Main member of an open cage over a light bulb. Heights are from the tray floor it stands on; radii are from the lamp's axis.

- Floor: flat to a radius of 51.5 mm. Two M3 screws come up through it, opposite each other, and reach 6.8 mm into this part.
- Two rings with a 102 mm bore are welded round it, at heights of 13.5 and 97.5 mm.
- Four ribs of 4 mm square bar are welded to its sides near the top, 7.5 mm either side of the axis. Their lower ends stand on the floor, 48.1 mm to either side of this part's middle plane, and keep it from tipping over its own narrow feet.
- Bulb: up to 60 mm across, reaching 168 mm high; keep 5 mm clear.
- Top no higher than 230 mm.
- Knock: 30 N at the top, in any level direction; up to about 79 N pull on a screw, when the cage tips over one foot of this part and the rib next to it.
- Aged-brass look, damp air; 20,000 a year.

The part must stand on two screws and close over the bulb, so it is a single bar bent to an arch. The bar is 9.5 mm deep and 8 mm thick, which leaves 2.5 mm of steel beside each M3 thread. If its legs took the knock alone, 30 N × 196 mm over two legs of 101 mm³ would give 29 MPa.

The rings fix the width: the legs' outer corners touch their 102 mm bore, which puts the bar's centre line at 46.1 mm. The bulb then has 11 mm at each side. At 201 mm high, the half-round top clears the corners of a 60 mm cylinder by over 6 mm.

The bar is bent on edge. The outer fibre stretches by 4.75 / 46.1, about 10%, which soft S235 takes, and it welds well.

Welding pulls the feet about, so they are drilled and tapped in a jig afterwards. The thread is 8.5 mm deep, so the screws can't bottom before they clamp.

The model, in CadQuery:

```python
"""Arch."""

import math
import cadquery as cq

CAGE_H = 201
RING_R = 53
RING_BAR = 4
ARCH_W, ARCH_T = 9.5, 8
FOOT_D, FOOT_PITCH, FOOT_TAP, FOOT_DRILL = 3, 0.5, 8.5, 10  # M3 in the arch's feet
RING_BORE_R = RING_R - RING_BAR / 2
ARCH_R = math.sqrt(RING_BORE_R**2 - (ARCH_T / 2) ** 2) - ARCH_W / 2  # the uprights' corners touch the rings
ARCH_LEG = CAGE_H - ARCH_R - ARCH_W / 2


def tapped_hole(d, pitch, depth, drill_depth, point=118):
    """A blind thread that runs up from z = 0, with the drill's point above it."""
    r = (d - pitch) / 2
    tip = drill_depth + r / math.tan(math.radians(point / 2))
    return (
        cq.Workplane("XZ")
        .polyline([(0, 0), (d / 2, 0), (d / 2, depth), (r, depth), (r, drill_depth), (0, tip)])
        .close()
        .revolve(360, (0, 0, 0), (0, 1, 0))
    )


def bent_bar(radius, leg, width, thickness):
    """A bar that rises from z = 0, bends over the z axis and comes down again."""
    outer, inner = radius + width / 2, radius - width / 2
    return (
        cq.Workplane("XZ")
        .moveTo(outer, 0)
        .lineTo(outer, leg)
        .threePointArc((0, leg + outer), (-outer, leg))
        .lineTo(-outer, 0)
        .lineTo(-inner, 0)
        .lineTo(-inner, leg)
        .threePointArc((0, leg + inner), (inner, leg))
        .lineTo(inner, 0)
        .close()
        .extrude(thickness / 2, both=True)
    )


foot_hole = tapped_hole(FOOT_D, FOOT_PITCH, FOOT_TAP, FOOT_DRILL)

arch = (
    bent_bar(ARCH_R, ARCH_LEG, ARCH_W, ARCH_T)
    .cut(foot_hole.translate((ARCH_R, 0, 0)))
    .cut(foot_hole.translate((-ARCH_R, 0, 0)))
)

result = arch
```
